The deck is the floor of a quadcopter's camera pod. Datum: its centre, y toward the rear.

- It stands on four 5 mm posts with M3 threads at (±9, ±22.5).
- Two upright side plates, 2 mm thick, have their inner faces at x = ±14, set by 28 mm spacers whose screws pull them inward. Each has a lug from y = -11 to 11 that reaches below the deck, with a slot 10.65 mm long and 2.05 mm high for the deck to enter. The slot's height is set for each lot of sheet, 0.05 mm over the deck's thickness.
- The pod mustn't rattle.
- A video transmitter, 18 x 23 mm, lies on top, centred at y = -1. Thin leads come up behind it, within 5 mm of the centre line.
- Propeller tips pass at deck height, on circles of 63.4 mm radius about (±67.2, ±67.2).
- It must let radio through.
- 1,000 a year.

Radio and a flat shape point to phenolic laminate, routed from 2 mm sheet. Such sheet varies by more than the slots' 0.05 mm of play, so each lot is measured and the side plates' slots are cut to follow it.

Each long side has a 10.6 mm tab that enters a side plate's slot. Notches beside the tab let the lug pass with 0.2 mm to spare at each end. Round reliefs of 1.8 mm clear the notch corners, where a cutter would leave a radius.

Across the notches the deck measures 28.08 mm, 0.08 more than the spacers. The side plates therefore close on the deck first and grip it, which stops any rattle.

The four corners are cut back. Square ones would come to about 2 mm from the propeller tips, and these stay over 5 mm away.

The leads rise through a 10 by 5.5 mm slot at y = 15.25. An equal slot in front makes the deck the same both ways round, and 25 mm between them holds the transmitter.

CAD program (FreeCAD, mm):

```python
"""Deck."""

import FreeCAD as App
import Part
from FreeCAD import Vector

POD_T = 2
CORNER_R = 1.5
M3_HOLE = 3.2
POST_X = 9
POST_Y = 22.5
CROSS_POST_L = 28
POD_IN = CROSS_POST_L / 2
POD_OUT = POD_IN + POD_T
DECK_END, DECK_SHOULDER, DECK_NOSE = 26.5, 18, 11.5
LUG_Y = 11
LUG_PLAY = 0.2
DECK_TAB_Y = 5.3
LEAD_SLOT, LEAD_SLOT_Y = (10, 5.5), 15.25
RELIEF_D = 1.8
POD_GRIP = 0.04  # the deck is so much wider a side than the 28 mm spacers, so that their screws clamp it
SIDES = (-1, 1)
POST_HOLES = [(x * POST_X, y * POST_Y) for x in SIDES for y in SIDES]
UP = Vector(0, 0, POD_T)


def round_corners(plate, radius):
    """The plate with its upright edges rounded."""
    upright = [e for e in plate.Edges if e.BoundBox.ZLength > POD_T / 2]
    return plate.makeFillet(radius, upright)


notch, land = LUG_Y + LUG_PLAY - DECK_TAB_Y, POD_IN + POD_GRIP

half = [(DECK_NOSE, -DECK_END), (POD_OUT, -DECK_SHOULDER), (POD_OUT, DECK_SHOULDER), (DECK_NOSE, DECK_END)]
points = [Vector(x, y, 0) for x, y in half + [(-x, -y) for x, y in half]]
outline = Part.Face(Part.makePolygon(points + points[:1]))
deck = round_corners(outline.extrude(UP), 3)

# notches for the side plates' lugs, with relief in their corners
end, out = notch / 2, land + 2 * POD_T
a, b = Vector(out, -end, 0), Vector(land, -end, 0)
c, d = Vector(land, RELIEF_D - end, 0), Vector(land, end - RELIEF_D, 0)
e, f = Vector(land, end, 0), Vector(out, end, 0)
relief_x, relief_y = land - RELIEF_D / 2, end - RELIEF_D / 2
profile = Part.Wire([
    Part.LineSegment(a, b).toShape(),
    Part.Arc(b, Vector(relief_x, -relief_y, 0), c).toShape(),
    Part.LineSegment(c, d).toShape(),
    Part.Arc(d, Vector(relief_x, relief_y, 0), e).toShape(),
    Part.LineSegment(e, f).toShape(),
    Part.LineSegment(f, a).toShape(),
])
lug_notch = Part.Face(profile).extrude(UP)
cuts = []
for angle in (0, 180):
    turned = lug_notch.rotated(Vector(0, 0, 0), Vector(0, 0, 1), angle)
    cuts += [turned.translated(Vector(0, y * (DECK_TAB_Y + notch / 2), 0)) for y in SIDES]

# the leads pass through the rear one
length, width = LEAD_SLOT
lead_slot = round_corners(Part.makeBox(length, width, POD_T, Vector(-length / 2, -width / 2, 0)), CORNER_R)
cuts += [lead_slot.translated(Vector(0, y * LEAD_SLOT_Y, 0)) for y in SIDES]

cuts += [Part.makeCylinder(M3_HOLE / 2, POD_T, Vector(x, y, 0)) for x, y in POST_HOLES]

result = deck.cut(cuts)
Part.show(result)
```
